In a soldering head, this part joins two guide blocks, a drive belt and the holder of the tool shaft, and moves up and down with them. From the centre between the blocks' top faces, the blocks lie 17.5 mm above and below, with M3 threads at 20 mm across and 15 mm along, 3.5 mm deep; the fixed plate is 13 mm behind, and a 10 mm wide, 2 mm pitch belt runs level with the block tops, its smooth back 21.1 mm to the left, pressed by a toothed plate 22 mm square centred 17.5 mm up, on M3 screws 7.5 mm ahead and behind. The shaft holder seats 10 mm ahead on M4 screws 7 mm left, at 0.5 and 17.5 mm up, and a sensor flag on the same face uses M3 screws 17 mm right, 12.5 and 22.5 mm down. At the ends of the stroke, bumpers 10 mm across stand above and below, 7 mm left and 5 mm ahead. Belt force reaches 110 N, the load weighs 44 N, and we build 400 a year.

The belt pulls beside the rail: 110 N x 21.5 mm is 2.4 N m, or about 68 N on each block at 35 mm spacing. A 10 mm plate, 40 x 70 mm, spans both blocks. Their M3 heads are sunk 5 mm so that the holder can lie flat.

At the left a jaw reaches back beside the blocks, 1 mm clear of them and 2 mm off the fixed plate. Its side has a groove 0.8 mm deep and 10.4 mm wide for the belt's back. The toothed plate can therefore seat on metal at both edges and grip by the teeth without crushing the belt, but only if it is grooved all along. As drawn, its six grooves cover 11.2 mm of its 22 mm, and the belt's teeth beyond them hold it off the jaw and are crushed. Before it is made, it needs twelve grooves at 2 mm pitch, the outer two open at its ends.

Plate and jaw are one piece milled from 6061-T6, so no joint lies between belt and blocks. The holder and flag screw into through threads in the front. Flat top and bottom edges can meet the end bumpers. Anodising finishes it.

CAD program (OpenSCAD, mm):

```openscad
// Z slide. The origin lies 7 mm left of the centre between the blocks' top faces; x points right, y back to the fixed plate, z up.

$fn = 96;
eps = 0.01;

function pair(half, middle = 0) = [middle - half, middle + half];

CLEAR_3 = 3.4;
COUNTERBORE_3 = 6.5;
MGN12_BLOCK_H = 13;
MGN12_HOLES = [for (u = pair(7.5), v = pair(10)) [u, v]];
GT2_WHEEL = 12.2;
GT2_BACK = 0.8;
GT2_WIDE = 10;
GT2_SEAT = 13;
CLAMP_HOLES = pair(5);
PLATE_Y = 476;
Z_BELT_X = -21;
Z_RAIL_X = 7;
Z_BLOCKS = pair(17.5);
SLIDE_Y = PLATE_Y - MGN12_BLOCK_H;
SLIDE_T = 10;
SLIDE_SINK = 5;
SLIDE_SCREWS = [for (z = Z_BLOCKS, h = MGN12_HOLES) [Z_RAIL_X + h[1], z + h[0]]];  // x, z
SLIDE_EDGE = Z_BELT_X + GT2_WHEEL / 2;
belt_y = PLATE_Y - GT2_SEAT - SLIDE_Y;
clamp_z = 17.5;
Z_CLAMP_SCREWS = pair(7.5);
Z_FLAG_AT = [24, -17.5];
HOLDER_Z = 9;
HOLDER_SCREWS = pair(8.5);

// A box between two values on each axis.
module block(x, y, z) {
    translate([x[0], y[0], z[0]])
        cube([x[1] - x[0], y[1] - y[0], z[1] - z[0]]);
}

// Holes from the slide's front face towards the back; each point is x, z.
module holes(points, d, depth) {
    for (p = points)
        translate([p[0], -SLIDE_T - eps, p[1]])
            rotate([-90, 0, 0])
                cylinder(d = d, h = depth + eps);
}

module counterbores(points, depth, sink) {
    holes(points, CLEAR_3, depth);
    holes(points, COUNTERBORE_3, sink);
}

difference() {
    union() {
        block([-11, 29], [-SLIDE_T, 0], pair(35));
        block([SLIDE_EDGE, Z_RAIL_X - 14.5], [-SLIDE_T, belt_y + 11], [clamp_z - 11, 35]);
    }

    // the belt's back lies in it
    block([SLIDE_EDGE - eps, SLIDE_EDGE + GT2_BACK],
          pair(GT2_WIDE / 2 + 0.2, belt_y),
          [clamp_z - 11 - eps, 35 + eps]);

    counterbores(SLIDE_SCREWS, SLIDE_T + eps, SLIDE_SINK);
    holes([for (z = HOLDER_SCREWS) [0, HOLDER_Z + z]], 4, SLIDE_T + eps);
    holes([for (z = CLAMP_HOLES) Z_FLAG_AT + [0, z]], 3, SLIDE_T + eps);

    for (v = Z_CLAMP_SCREWS)
        translate([SLIDE_EDGE - eps, belt_y + v, clamp_z])
            rotate([0, 90, 0])
                cylinder(d = 3, h = 8 + eps);
}
```
